A hexagon shaft crosses the conveyor of a placement machine and turns a belt pulley on the way. Its far end needs a bearing on the back of a rail. Sizes are in mm from the shaft's axis and the rail's back face.

- Shaft: 0.28 kg, 162 rpm. The hexagon, 7.94 across flats, ends 4.5 before the back face; from there a journal of 5.9 runs to 12 behind it.
- Rail: 12 thick, with a hole of 11 on the axis and an M5 thread 20 beside it.
- Load: half the shaft's weight, 1.4 N. The pulleys have bearings of their own.
- At the shaft's other end a pulley grips the hexagon over a length of 5; it must not work its way out.
- To change belts, the shaft is pulled out through the rail's hole.
- No oil or grease near the boards.
- We build 600 a year.

The load is tiny and lubricant is unwelcome, so the bracket is its own bearing: a milled acetal block with a plain bore of 6, which runs dry on the steel journal. The pressure is 1.4/(5.9 x 16) = 0.015 MPa.

A spigot, 10.9 in diameter and 4 long, fits the rail's 11 mm hole and centres the bore on the axis. One M5 screw, 20 to the side, is then enough to hold the block and keep it from turning. Its hole of 5.5 goes right through the block's 12, 20 from the bore's axis toward the block's long end and level with the bore. Without the screw only the loose spigot would carry the block, which could slip off to the rear and let the shaft out of its pulley.

The spigot also lengthens the bearing from 12 to 16. Its end stands 0.5 from the hexagon, so the shaft can't slide out of a pulley that holds it by 5.

With the screw out, the bracket comes off to the rear and the shaft follows: the hexagon measures 7.94 x 1.155 = 9.2 over its corners and passes through the 11 mm hole. The block is 41 x 22 x 12.

The model, in FreeCAD:

```python
"""Shaft bracket. The rail's back face is y = 0; the shaft's axis runs along y at x = 885, z = 868."""

import FreeCAD as App
import Part
from FreeCAD import Vector

BOARD_Z = 900
DRIVE_X = 885
EDGE_PULLEYS = (62, 20)
EDGE_BELT = (1, 3)
BELT_Z = BOARD_Z - EDGE_BELT[0] - EDGE_PULLEYS[0] / 2
SHAFT_WAY = (11, 4)
LEG_T = 12
BACK = Vector(0, 1, 0)

bracket = Part.makeBox(41, LEG_T, 22, Vector(DRIVE_X - 30, 0, BELT_Z - 11))
corners = [e for e in bracket.Edges if e.BoundBox.YLength > LEG_T / 2]
bracket = bracket.makeFillet(5, corners)

shaft_end = Vector(DRIVE_X, -SHAFT_WAY[1], BELT_Z)
boss = Part.makeCylinder((SHAFT_WAY[0] - 0.1) / 2, SHAFT_WAY[1], shaft_end, BACK)
bore = Part.makeCylinder(6 / 2, SHAFT_WAY[1] + LEG_T, shaft_end, BACK)
screw_hole = Part.makeCylinder(5.5 / 2, LEG_T, Vector(DRIVE_X - 20, 0, BELT_Z), BACK)  # M5, into the rail's thread
bracket = bracket.fuse(boss).cut(bore).cut(screw_hole).removeSplitter()

result = bracket
Part.show(result)
```
